An 84 g battery pack lies on a plastic roof inside a window cleaning robot, which suction holds on an upright pane. Ribs of the outer case surround the pack and take hard knocks. We still need something between pack and roof, so that it doesn't shift while the case is open or rattle when it is shut.

Measure from the pack's centre. The pack is 57 mm in x and 53 mm in y. Its two sides that face along x are round, so only the middle 42 mm in x is flat underneath. The gap to the roof is 1 mm. The roof is flat from a rib at y -26.8 to its edge at y +22.8, but its corner is cut off along a line from (27.8, 7.4) to (19.6, 22.8). The line puts the pack on by hand, once. 60,000 a year.

The job is to fill 1 mm, hold a light pack and damp a rattle. Double-sided foam tape, 1 mm thick, does all three without screws or a clamp.

The weight is only 0.8 N. Over 40 x 36 mm that is less than 0.001 MPa in shear, so the size comes from the room and not from the load. 40 mm stays within the pack's 42 mm flat. The piece sits 4 mm off the pack's centre, from y -22 to +14, which keeps it on the roof and inside the cut corner.

The corners have a 3 mm radius, because sharp ones lift first. It is cut on a steel-rule die, the cheapest tool for a flat foam piece.

The part in build123d (millimetres):

```python
"""Battery tape. The origin is the middle of its underside, at y -4 from the pack's centre."""

from build123d import *

DRAFT = 1
TAPE_T = 1


def drafted(outline, z0, z1, draft=DRAFT, mode=Mode.ADD):
    """Extrudes an outline from z0 up or down to z1, narrowing by the draft."""
    solids = [Solid.extrude(face, (0, 0, z1 - z0)) for face in outline.faces()]
    if draft:
        neutral = Plane.XY if z1 > z0 else Plane.YX
        solids = [solid.draft(solid.faces().filter_by(Plane.XY, reverse=True), neutral, draft) for solid in solids]
    add([solid.moved(Pos(0, 0, z0)) for solid in solids], mode=mode)


def bars(places, length, width, radius=0):
    """Rectangles at (x, y, turn)."""
    with BuildSketch() as sketch:
        with Locations(*[Pos(x, y) * Rot(0, 0, turn) for x, y, turn in places]):
            RectangleRounded(length, width, radius) if radius else Rectangle(length, width)
    return sketch.sketch


with BuildPart() as tape:
    drafted(bars([(0, 0, 0)], 40, 36, 3), 0, TAPE_T, 0)

result = tape.part
```
